Design the gear that turns a palletizing robot's column. It hangs on a planetary gearbox's shaft and runs inside a fixed ring with 83 inner teeth, module 6, 20°.

Measured down from the shaft's shoulder:
- the shaft is 40 mm across and 79 mm long, with a 12 mm key 70 mm long, standing 3 mm proud, and an M16 thread in its end;
- a plate with a 122 mm hole lies from 2 to 32 mm;
- the ring's teeth lie from 40 to 110 mm;
- the floor plate is at 108 mm.

The gearbox gives up to 614 N m, both ways, many times a minute. The gearbox can shift to set the backlash. The ratio to the ring should be near 5:1. Lubrication is grease. 150 a year.

Seventeen teeth are the fewest that a 20° hob cuts without undercut, and 83/17 gives 4.9:1. The pitch circle is 102 mm and the tips 114 mm, which pass the 122 mm hole.

At 614 N m the tooth force is 614 / 0.051 = 12 kN. On a 60 mm face that bends a tooth to about 110 MPa. The load reverses all day, so the gear is 42CrMo4 with induction-hardened teeth, hobbed from a turned blank. The bore is ground afterwards.

The teeth lie from 40 to 100 mm below the shoulder, within the ring's width. A 70 mm hub fills the way up to the shoulder. The key bears with 30.7 kN on 70 × 3 mm, 146 MPa.

A recess, 54 mm wide and 20 mm deep, takes an end cap and most of its screw's head. Its floor lies 1 mm beyond the shaft's end, so the cap pulls on the gear and not on the shaft.

CAD program (FreeCAD, mm):

```python
"""Pinion."""

import math
import FreeCAD as App
import Part
from FreeCAD import Vector

MODULE = 6
PINION_TEETH = 17
BACKLASH = 0.3
PLANET_SHAFT = 40
PINION_W, PINION_L, PINION_HUB, PINION_RECESS = 60, 100, 70, (54, 20)
KEYS = {6: (6, 3.5, 2.8), 8: (7, 4, 3.3), 10: (8, 5, 3.3), 12: (8, 5, 3.3)}  # DIN 6885: height, depth in the shaft, depth in the hub


def both(v):
    return (-v, v)


def polar(r, angle):
    return Vector(r * math.cos(math.radians(angle)), r * math.sin(math.radians(angle)), 0)


def block(x, y, z):
    return Part.makeBox(x[1] - x[0], y[1] - y[0], z[1] - z[0], Vector(x[0], y[0], z[0]))


def keyway(bore, width, z):
    return block((0, bore / 2 + KEYS[width][2]), both(width / 2), z)


def half_section(points):
    corners = [Vector(x, 0, z) for x, z in points]
    return Part.Face(Part.makePolygon(corners + corners[:1]))


def gear_outline(teeth, root, tip, thinner, root_fillet):
    """Involute teeth of 20 degrees, the first along +x."""
    pitch = MODULE * teeth / 2
    base = pitch * math.cos(math.radians(20))

    def half(r):
        unwound = [math.tan(a) - a for a in (math.radians(20), math.acos(min(base / r, 1)))]
        return math.degrees(math.pi / 2 / teeth - thinner / 2 / pitch + unwound[0] - unwound[1])

    radii = [base + (tip - base) * (k / 5) ** 1.5 for k in range(6)]
    # The root fillet touches the radial flank at fillet_top and the root circle at the angle turn from the flank
    centre = root + root_fillet
    fillet_top = math.sqrt(centre ** 2 - root_fillet ** 2)
    turn = math.degrees(math.asin(root_fillet / centre))
    edges = []
    for k in range(teeth):
        a, b = 360 * k / teeth, 360 * (k + 1) / teeth
        # Up one side of the tooth, over its tip and down the other side
        for side in (-1, 1):
            flank = a + side * half(root)
            bottom, top = polar(root, flank + side * turn), polar(fillet_top, flank)
            middle = polar(centre, flank + side * turn) + polar(root_fillet, flank + side * (turn - 270) / 2)
            involute = Part.BSplineCurve()
            involute.interpolate([polar(r, a + side * half(r)) for r in radii][::-side])
            curves = [Part.Arc(*[bottom, middle, top][::-side]),
                      Part.LineSegment(*[top, polar(base, flank)][::-side]),
                      involute]
            edges += [curve.toShape() for curve in curves[::-side]]
            if side < 0:
                edges.append(Part.Arc(polar(tip, a - half(tip)), polar(tip, a), polar(tip, a + half(tip))).toShape())
        edges.append(Part.Arc(polar(root, a + half(root) + turn), polar(root, (a + b) / 2),
                              polar(root, b - half(root) - turn)).toShape())
    return Part.Face(Part.Wire(edges))


def pinion_profile(bore=PLANET_SHAFT):
    tip, hub, r, recess = MODULE * (PINION_TEETH + 2) / 2, PINION_HUB / 2, bore / 2, PINION_RECESS[0] / 2
    return [(recess, 0), (tip - 2, 0), (tip, 2), (tip, PINION_W), (hub, PINION_W), (hub, PINION_L - 1), (hub - 1, PINION_L),
            (r + 1, PINION_L), (r, PINION_L - 1), (r, PINION_RECESS[1]), (recess, PINION_RECESS[1])]


def make_pinion():
    """Runs round inside the fixed ring; z = 0 is its lower, toothed end, 100 mm below the shaft's shoulder, and z points up"""
    pitch = MODULE * PINION_TEETH / 2
    pinion = half_section(pinion_profile()).revolve(Vector(0, 0, 0), Vector(0, 0, 1), 360)
    outline = gear_outline(PINION_TEETH, pitch - 1.25 * MODULE, pitch + MODULE + 0.5, BACKLASH, 0.5 * MODULE)
    gaps = Part.makeCylinder(pitch + 2 * MODULE, PINION_W).cut(outline.extrude(Vector(0, 0, PINION_W)))
    pinion = pinion.cut(gaps)
    return pinion.cut(keyway(PLANET_SHAFT, 12, (PINION_RECESS[1], PINION_L)))


result = make_pinion()
Part.show(result)
```
